This pulley turns the ball screw nut that lifts a robot's tool shaft.
- Datum: the nut's lower end face; z runs down, away from the nut.
- Nut: pilot 32 mm outside, reaching up from the face; six M3 threads on a 25 mm circle, 8 deep.
- The 16 mm shaft passes through and slides.
- Belt: GT, 3 mm pitch, 9 wide, its middle at z = 8. The motor's pulley has 36 teeth and side flanges.
- The nut turns at up to 4,560 rpm, the motor at 6,000 at most. Peak torque about 1 N m.
- Another pulley turns at z = 15.
- Light and true-running; it reverses all day in dry air. 600 a year.

Speed and the nut's pilot bracket the tooth count. The motor allows 6,000 / 4,560 × 36 = 47 teeth at most. At the other end, 38 teeth would leave little more than half a millimetre between groove and pilot bore. With 42 there is 2.5 mm, and the motor keeps some speed in hand. One newton metre at a 20 mm pitch radius pulls just 50 N, so the teeth are lightly loaded.

The blank is turned from 6061 for low inertia, then hobbed. The teeth run the full 18 mm without flanges, since the motor's pulley already guides the belt, and the hob can pass straight through.

A 32 mm bore, 4 deep, centres it on the nut, and the web bears on the end face. Six M3 screws sit in 6 mm sinks with 4.7 mm of metal under their heads. An M3 × 10 then has 5.3 mm of thread in the nut. The web ends at z = 14, 1 mm short of the next pulley, and a 17.5 mm bore clears the shaft.

The model, in CadQuery:

```python
"""Screw nut pulley."""

import math
import cadquery as cq

CLEAR = {3: 3.4, 4: 4.5, 5: 5.5, 8: 9}
LEAD_IN = 0.5  # chamfer of bores and spigots

SCREW_NUT = dict(pilot=32, pcd=25, m=3, length=45, face=44)
BELT_PITCH = 3
BELT_LAND = 0.38
GROOVE_H = 1.2
GROOVE_TOP = 1.9
GROOVE_ROOT = 1.0


def pitch_r(teeth):
    return teeth * BELT_PITCH / (2 * math.pi)


LIFT_PULLEY = dict(nut=SCREW_NUT, teeth=42, pilot=4, web=14, seat=4.7, sink=6)  # seat: what is left under the screws' heads
PULLEY_BORE = 17.5


def pulley_rim(teeth):
    """A pulley's toothed outline, with a groove on +x."""
    # The belt's teeth and the grooves are round; they are drawn with straight flanks
    r = pitch_r(teeth) - BELT_LAND
    mouth = GROOVE_TOP / 2 + 0.3 * (GROOVE_TOP - GROOVE_ROOT) / 2 / GROOVE_H
    groove = [(0.3, mouth), (-GROOVE_H, GROOVE_ROOT / 2), (-GROOVE_H, -GROOVE_ROOT / 2), (0.3, -mouth), (0.3, mouth)]
    return cq.Sketch().circle(r).parray(r, 0, 360, teeth).polygon(groove, mode="s").reset()


size = LIFT_PULLEY
nut = size["nut"]

pulley = (
    cq.Workplane("XY", origin=(0, 0, -size["pilot"]))
    .placeSketch(pulley_rim(size["teeth"]))
    .extrude(size["pilot"] + size["web"])
    .faces("<Z").workplane(origin=(0, 0, 0))
    .hole(nut["pilot"], size["pilot"])
    .faces("<Z").edges("%CIRCLE").edges(cq.selectors.RadiusNthSelector(0))
    .chamfer(LEAD_IN)
    .faces(">Z").workplane(origin=(0, 0, 0))
    .hole(PULLEY_BORE)
    .faces(">Z").workplane(origin=(0, 0, 0))
    .polarArray(nut["pcd"] / 2, 0, 360, 6)
    .cboreHole(CLEAR[nut["m"]], size["sink"], size["web"] - size["seat"])
)

result = pulley
```
